The carrier holds a robot joint's motor behind its gear. Distances run rearward from the gear's rear face.

The gear is 180 mm across, with a 124 mm pilot 4 mm high. Twelve M8 x 70 screws on a 166 mm circle pass 46 mm of gear, then the carrier, into a 16 mm tapped bulkhead with a 128 mm bore; they need 12 mm of thread. The carrier goes in from the front. Inside sit a shaft seal, 58 x 7, from 5 to 12 mm; a bearing, 58 x 7, from 14 to 21; the stator, 115 x 50, from 30 to 80, its windings 6 mm longer at each end. A cover with a 115 mm pilot closes it at 90, with four M3 screws on a 121.5 mm circle.

Three 5.2 mm leads and a thin one leave rearward. Opposite them, at 55 mm, the stator has a dimple 1 mm deep for the tip of an M4 set screw. The gear passes on 1070 N m, the motor 28 N m. Grease must stay in the gear. 600 a year.

Seal, bearing, stator and cover must share one axis, so I turn their seats in one piece of 6061, which also leads the motor's heat to the housing.

The flange is 180 mm across and 10 mm thick, which leaves the M8 screws 14 mm of thread. The gear's torque crosses it by friction: 1070 N m/0.083 m/12 = 1.1 kN a screw. An O-ring groove in the front face, inside the screws, keeps the grease in.

Behind the flange the body is just under 128 mm, to slide through the bulkhead, and relieved further back. Round the stator the wall is 6.2 mm, enough for the cover's M3 threads. The stator is bonded: 28 N m on that large cylinder is only 0.03 MPa. One M4 set screw clocks it. The bond cures hot, so the cooling aluminium closes on the steel.

The leads leave through a 20 mm notch in the rear rim, within the body's diameter.

CAD program (FreeCAD, mm):

```python
"""Shoulder motor carrier. An O-ring in its face closes the grease room, inside the reducer screws.
The stator's leads leave rearward through a notch, within its diameter, so they pass the housing's bulkhead with it.
z runs rearward along the joint's axis; the gear's rear face, from which the brief measures, is at z = 75."""

import math
import FreeCAD as App
import Part
from FreeCAD import Vector

CLEAR = {3: 3.4, 4: 4.5, 5: 5.5, 6: 6.6, 8: 9, 10: 11, 12: 13.5, 20: 22}
CAP = "ISO4762"
GRUB = "ISO4026"
PILOT = 4
BEARING_W = 7
WINDING = 6
COVER_TAP = 10
FACE_GROOVE = (3, 1.5)
EASY = 0.12
STATOR_SCREW = (GRUB, 4, 6)
COVER_SCREW = (CAP, 3, 16)

gear_r, back = 90, 75
pilot_r, groove_r, seat, ring = 62, 68, 85, 16
bolt_r, bolts, bolt = 83, 12, (CAP, 8, 70)
carrier_r, stator_r, rotor_r, stack = 64, 57.5, 38, 50
bearing_r, shaft_seal = 29, 7
lead_way = 20

# the stations along the joint's axis
gear_end = back + PILOT
floor = gear_end + 1
front_bearing = floor + shaft_seal + 2
stator = front_bearing + BEARING_W + 9
cover = stator + stack + WINDING + 4
wall_r = (stator_r + carrier_r) / 2

X = Vector(1, 0, 0)
Z = Vector(0, 0, 1)


def polar(r, angles, z=0, way=1):
    """Places at angles on a circle, looking along +z (way 1) or -z."""
    return [(Vector(r * math.cos(math.radians(a)), r * math.sin(math.radians(a)), z), Z * way) for a in angles]


def circle_of(r, count, z=0, way=1):
    return polar(r, [(k + 0.5) * 360 / count for k in range(count)], z, way)


def half_section(*corners):
    """The face to revolve about z, through (radius, height) corners; a third number chamfers that corner."""
    points = []
    for before, corner, after in zip(corners[-1:] + corners[:-1], corners, corners[1:] + corners[:1]):
        here = Vector(corner[0], 0, corner[1])
        if corner[2:]:
            for other in (before, after):
                points.append(here + (Vector(other[0], 0, other[1]) - here).normalize() * corner[2])
        else:
            points.append(here)
    return Part.Face(Part.makePolygon(points + points[:1]))


def drill(shape, places, d, depth):
    """Holes into the shape, each against the way its place looks."""
    return shape.cut([Part.makeCylinder(d / 2, depth + 0.5, point + out * 0.5, out * -1) for point, out in places])


pilot, rib, wall = carrier_r - EASY / 2, floor + shaft_seal, front_bearing + BEARING_W
part = half_section((pilot_r, back, 0.5), (gear_r, back, 0.5), (gear_r, seat, 0.5), (pilot, seat), (pilot, seat + ring - 2),
                    (carrier_r - 0.3, seat + ring), (carrier_r - 0.3, cover, 0.3), (stator_r, cover, 0.5), (stator_r, stator),
                    (stator_r - 1.5, stator), (stator_r - 1.5, wall), (bearing_r, wall, 0.5), (bearing_r, front_bearing),
                    (bearing_r - 2, front_bearing), (bearing_r - 2, rib), (bearing_r, rib), (bearing_r, floor, 0.5),
                    (pilot_r, floor)).revolve(Vector(0, 0, 0), Z, 360)

groove = Part.makeCylinder(groove_r + FACE_GROOVE[0] / 2, FACE_GROOVE[1], Vector(0, 0, back))
groove = groove.cut(Part.makeCylinder(groove_r - FACE_GROOVE[0] / 2, FACE_GROOVE[1], Vector(0, 0, back)))
part = part.cut(groove)

reducer_bolts = circle_of(bolt_r, bolts, back, -1)
part = drill(part, reducer_bolts, CLEAR[bolt[1]], seat - back)

cover_screws = polar(wall_r, (30, 150, 210, 330), cover)
part = drill(part, cover_screws, COVER_SCREW[1], COVER_TAP)

part = part.cut(Part.makeBox(carrier_r - rotor_r, lead_way, cover - stator - stack,
                             Vector(-carrier_r, -lead_way / 2, stator + stack)))

# Its tip stands in the stator's dimple: it clocks the leads while the bond cures, and backs the bond up both ways.
stator_screw = (Vector(carrier_r, 0, stator + stack / 2), X)
part = drill(part, [stator_screw], STATOR_SCREW[1], carrier_r - stator_r + 1)

result = part
Part.show(result)
```
